- The middle post of a stair's right handrail.
- Datum: the lower of two M8 threads in the stair's side plate; heights run upward from it.
- Side plate: steel, 8 thick, threads at 0 and 75. Its sloping top edge crosses the post at 134. The post stands against its outer face.
- Handrail: steel tube, 27 across, climbing at 49 degrees. Its centre line crosses the post's axis at 1,066.
- Knee rail: tube, 20 across, passes the post's outer side at 597.
- Screws: M8 × 35, from outside.
- Load: a person leaning on the rail, 500 N sideways at this post alone.
- Indoors; four a year.

The post bends most where it leaves the side plate: 500 N × (1,066 − 134) = 466 N m. A 27 mm tube with a 5 mm wall has 1,629 mm³, which gives 286 MPa. That rules out S235, and with a 3 mm wall the stress would be 380, too much even for S355. So it is S355 tube, 27 × 5, the same diameter as the rail. Standing alone it would still give about 29 mm at the top; the other posts share the load through the rail.

Two 9 mm holes, 35 and 110 above the lower end, pass through both walls. An M8 × 35 screw crosses the 27 mm tube and fills the plate's 8 mm of thread. The screws set the post in place for welding, and the weld up to the plate's edge then relieves the drilled sections.

The tube is sawn to 1,102, and its top is cut to a saddle along the rail's slope of 49 degrees, which leaves 1,081 on its axis. A flat mitre touches the round rail only along its lowest line; at the post's two sides the gap grows to 13.5 mm, too wide to weld. The saddle is 27.2 mm in diameter, so it lies round the underside of the 27 mm rail with a gap of 0.1 mm, and is welded all round.

The part in CadQuery (millimetres):

```python
"""Mid post. Along y, its top cut to a saddle for the sloping handrail.
Its lower end is at y = 0, so the brief's datum, the lower thread, is at y = 35."""

import math
import cadquery as cq

RISE = 230
GOING = 200
NOSE_Y = -2230
NOSE_Z = 150
HAND_D = 27
HAND_WALL = 5
WELD_GAP = 0.1  # between the saddle and the rail
HAND_H = 950
POST_MID = (-1420, 930)
POST_SCREWS = (35, 110)  # over its lower end; each post is set on two screws, then welded
CLEAR = {3: 3.4, 4: 4.5, 5: 5.5, 6: 6.6, 8: 9, 12: 13.5, 16: 17.5, 20: 22}


def sin(a):
    return math.sin(math.radians(a))


def cos(a):
    return math.cos(math.radians(a))


STAIR_SLOPE = math.degrees(math.atan2(RISE, GOING))


def pitch_z(y, above=0):
    return NOSE_Z + (y - NOSE_Y) * RISE / GOING + above


MID_POST_L = pitch_z(POST_MID[0], HAND_H) - POST_MID[1]  # the sawn tube, up to the rail's centre line

MID_POST_HOLES = [(0, up) for up in POST_SCREWS]

post = cq.Workplane("XZ").circle(HAND_D / 2).circle(HAND_D / 2 - HAND_WALL).extrude(-MID_POST_L)

rail = cq.Plane(origin=(0, MID_POST_L, 0), xDir=(0, 0, 1), normal=(cos(STAIR_SLOPE), sin(STAIR_SLOPE), 0))
saddle = cq.Workplane(rail).circle(HAND_D / 2 + WELD_GAP).extrude(2 * HAND_D, both=True)  # the saddle, along the rail

holes = cq.Workplane("XY").pushPoints(MID_POST_HOLES).circle(CLEAR[8] / 2).extrude(HAND_D, both=True)

result = post.cut(saddle).cut(holes)
```
